Design the flange that ends each port of a vacuum tee; 1,800 are needed a year. From the sealing face as datum, ISO-K63 fixes a rim 95 mm across and 12 mm thick, a centering-ring recess 70 H11 and 4.5 mm deep, a half-round groove for a 3 mm wire centred at 5 mm with a 92 mm root, and a claw groove in the back, 80 to 90 mm across with its floor at 10 mm. A stainless 304 tube, 65 mm outside and 62 mm inside, enters from the back and can be cut to any length. Air pushes the flange towards the tube with about 340 N. The joint must be helium-tight up to 150 °C and trap no gas, and our lathe cannot groove a face.

Trapped gas decides the joint. The tube slips into a 65.2 mm socket, 6 mm deep, and stops on a lip left under the recess. A single weld inside, between lip and tube, seals the port and leaves the socket's gap open to the air.

The lip is 1.5 mm thick, like the tube's wall, so both edges melt alike, and its 62 mm bore is flush with the tube. At the lip's root the 340 N gives a shear of 340 / (π × 65.2 × 1.5) = 1.1 N/mm².

The material is 304, to match the tube. The flange is turned from hollow bar, with the sealing face and recess cut last in one chucking so that they run true and the tool marks circle the seal. The claw groove is milled. Chamfers of 0.5 mm at the rim, recess and socket mouth leave a sealing face from 71 to 94 mm across; the claw groove's edges and the lip's front edge are broken by 0.2 mm.

The model, in build123d:

```python
"""Flange. The sealing face lies on z = 0, and the tube enters from above."""

from build123d import *

TUBE_D = 65
WALL = 1.5
BORE_D = TUBE_D - 2 * WALL
FLANGE_D = 95
FLANGE_T = 12
RECESS_D = 70  # H11, takes the ISO63 centering ring
RECESS_DEPTH = 4.5
CLAW_INNER_D = 80  # groove for four ISO-K single or double claws, set 45 degrees off the tee's plane
CLAW_OUTER_D = 90
CLAW_DEPTH = 2
RING_GROOVE_R = 1.5  # takes the 3 mm wire that retains an ISO-F63 bolt ring
RING_GROOVE_Z = 5
CHAMFER = 0.5
EDGE_BREAK = 0.2
SOCKET_D = TUBE_D + 0.2  # slips over the tube
LIP_T = 1.5  # stops the tube and is fused to it
SOCKET_Z = RECESS_DEPTH + LIP_T

with BuildPart() as flange:
    with BuildSketch():
        Circle(FLANGE_D / 2)
        Circle(BORE_D / 2, mode=Mode.SUBTRACT)
    extrude(amount=FLANGE_T)
    # Centering ring recess
    with BuildSketch():
        Circle(RECESS_D / 2)
    extrude(amount=RECESS_DEPTH, mode=Mode.SUBTRACT)
    # Tube socket
    with BuildSketch(Plane.XY.offset(SOCKET_Z)):
        Circle(SOCKET_D / 2)
    extrude(amount=FLANGE_T - SOCKET_Z, mode=Mode.SUBTRACT)
    front, recess_floor, _, back = flange.edges().filter_by(GeomType.CIRCLE).group_by(Axis.Z)
    chamfer([*front, *back], CHAMFER)
    chamfer(recess_floor.sort_by(SortBy.RADIUS)[0], EDGE_BREAK)
    # Claw groove
    with BuildSketch(Plane.XY.offset(FLANGE_T)):
        Circle(CLAW_OUTER_D / 2)
        Circle(CLAW_INNER_D / 2, mode=Mode.SUBTRACT)
    extrude(amount=-CLAW_DEPTH, mode=Mode.SUBTRACT)
    chamfer(flange.edges(Select.LAST).group_by(Axis.Z)[-1], EDGE_BREAK)
    # Retaining ring groove
    with Locations((0, 0, RING_GROOVE_Z)):
        Torus(FLANGE_D / 2, RING_GROOVE_R, mode=Mode.SUBTRACT)

result = flange.part
```
